An instrument's front door turns on a hidden axis inside the housing. This piece joins door to pivots. In mm: x back from the housing seam, y left from the middle seen from the front, z up from the bench.

- The door's liner has its rear face at x = -24.7 and 4.8 holes at y = 102 and 122, z = 290 and 434. Door and liner weigh about 1.5 kg, centred near y = 0.
- Axis: x = 13, y = 157, on two 5 mm pins. The upper pivot rests on a washer at z = 448; the lower stays clear below a washer at z = 277.
- Pass through slots in the 2 mm front panel (x = 0 to 2): y = 105 to 160, z = 269 to 279 and 445 to 455.
- Open 90° round a strip of bezel at x = -16 to 0, y = 161 to 170, without touching.
- Stop the door at 90° against the panel's rear face.
- Indoors, 1,200 a year.

The axis lies 29 mm behind the bezel's face, so straight arms would hit the bezel as the door opens. Two goosenecks curve round it instead. Their inner radius about the axis is 33.5 mm, which passes the bezel's corner with about 2 mm to spare.

Plate and both necks are one piece of 4 mm mild steel, laser cut and folded twice, so the pivots stay in line without welding. The upper neck carries the weight, about 20 N with the yoke's own: 20 N x 41 mm / (15 x 4² / 6) = 20.5 MPa, far below the steel's yield of 235 MPa. The thickness also gives the four M4 screws nearly six turns of thread, so no nuts are needed.

Each neck has a tail reaching 56 mm past the axis. At 90° the tail's last 4 mm lie against the panel's rear face, beyond the end of the slot. That stops the door on steel, with a long lever, and needs no extra piece.

CAD program (build123d, mm):

```python
"""Hinge yoke."""

from math import radians, sqrt, tan
from build123d import *

SHEET = 2
LEG = 20
LINER_X = -26.7
HINGE_X = 13
HINGE_Y = 157
HINGE_Z0 = 272
HINGE_Z1 = 452
HINGE_T = 4
NECK_R = 41
NECK_W = 15
EYE_R = 5.5
TAIL_L = 56
NECK_ZS, YOKE_Y = (HINGE_Z0, HINGE_Z1 - HINGE_T), HINGE_Y - sqrt((NECK_R - NECK_W / 2)**2 - (HINGE_X - LINER_X - SHEET - LEG)**2)
BACK = (1, 0, 0)
FRONT = (-1, 0, 0)
LEFT = (0, 1, 0)
UP = (0, 0, 1)
DOWN = (0, 0, -1)
STAND = (Align.CENTER, Align.CENTER, Align.MIN)
CUT = Mode.SUBTRACT


def facing(way, *points):
    return [Plane(p, x_dir=LEFT if way[0] else BACK, z_dir=way).location for p in points]


FLIP = Rot(180, 0, 0)
YOKE_SCREWS = facing(FRONT, *[(LINER_X, y, z) for y in (102, 122) for z in (HINGE_Z0 + 18, HINGE_Z1 - 18)])


def slab(x0, x1, y0, y1, z0, z1, mode=Mode.ADD):
    with Locations(((x0 + x1) / 2, (y0 + y1) / 2, (z0 + z1) / 2)):
        Box(abs(x1 - x0), abs(y1 - y0), abs(z1 - z0), mode=mode)


def pad(w, l, z0, z1, r=0, draft=0, at=(Pos(),), mode=Mode.ADD):
    """A rectangle at z0, extruded to z1; draft narrows it on the way."""
    with BuildPart() as one:
        with BuildSketch(Plane((0, 0, z0), BACK, UP if z1 > z0 else DOWN)):
            RectangleRounded(w, l, r) if r else Rectangle(w, l)
        extrude(amount=abs(z1 - z0), taper=draft)
    add([p * one.part for p in at], mode=mode)


def peg(d, z0, z1, draft=0, at=(Pos(),), mode=Mode.ADD):
    """A circle at z0, extruded to z1; draft narrows it on the way."""
    h = abs(z1 - z0)
    with Locations(*[p * Pos(0, 0, z0) * (Pos() if z1 > z0 else FLIP) for p in at]):
        Cone(d / 2, d / 2 - h * tan(radians(draft)), h, align=STAND, mode=mode) if draft else Cylinder(d / 2, h, align=STAND, mode=mode)


def holes(d, places, depth=7):
    peg(d, 0, -depth, at=places, mode=CUT)


def flange(middle, out, up, length, leg=LEG, t=SHEET):
    """Folds an edge at a radius of one thickness, with a relief at each end. middle lies on the outer corner."""
    plane = Plane(middle, out, Vector(out).cross(Vector(up)))
    pad(3 * t, t, -length / 2 - t, length / 2 + t, at=[plane.location * Pos(-1.5 * t, t / 2)], mode=CUT)
    with BuildSketch(plane) as section:
        Polygon((-3 * t, 0), (0, 0), (0, leg), (-t, leg), (-t, t), (-3 * t, t), align=None)
        fillet(section.vertices().sort_by_distance((0, 0))[0], 2 * t)
        fillet(section.vertices().sort_by_distance((-t, t))[0], t)
    extrude(section.sketch, length / 2, both=True)


x, y = LINER_X + SHEET, 94
with BuildPart() as yoke:
    slab(x, x + HINGE_T, y, YOKE_Y, HINGE_Z0, HINGE_Z1)
    for z, out in ((HINGE_Z0, DOWN), (HINGE_Z1, UP)):
        flange((x, (y + YOKE_Y) / 2, z), out, BACK, YOKE_Y - y, t=HINGE_T)
    with BuildSketch(*[Plane((HINGE_X, HINGE_Y, z)) for z in NECK_ZS]):  # goosenecks
        Circle(NECK_R + NECK_W / 2)
        Circle(NECK_R - NECK_W / 2, mode=CUT)
        root, stop = x + LEG - HINGE_X, SHEET - HINGE_X
        Polygon((0, 0), (root, 0), (root, -60), (60, -60), align=None, mode=Mode.INTERSECT)
        with Locations(Rot(0, 0, -45) * Pos(NECK_R / 2 + 2, 0)):
            SlotCenterToCenter(NECK_R - 4, NECK_W)
        Circle(EYE_R)
        Polygon((0, EYE_R), (0, 0), (-stop, stop), (TAIL_L, stop), (TAIL_L, stop + 7), align=None)  # the tail stops the door on the front panel
        Circle(2.6, mode=CUT)
    extrude(amount=HINGE_T)
    holes(4, YOKE_SCREWS)

result = yoke.part
```
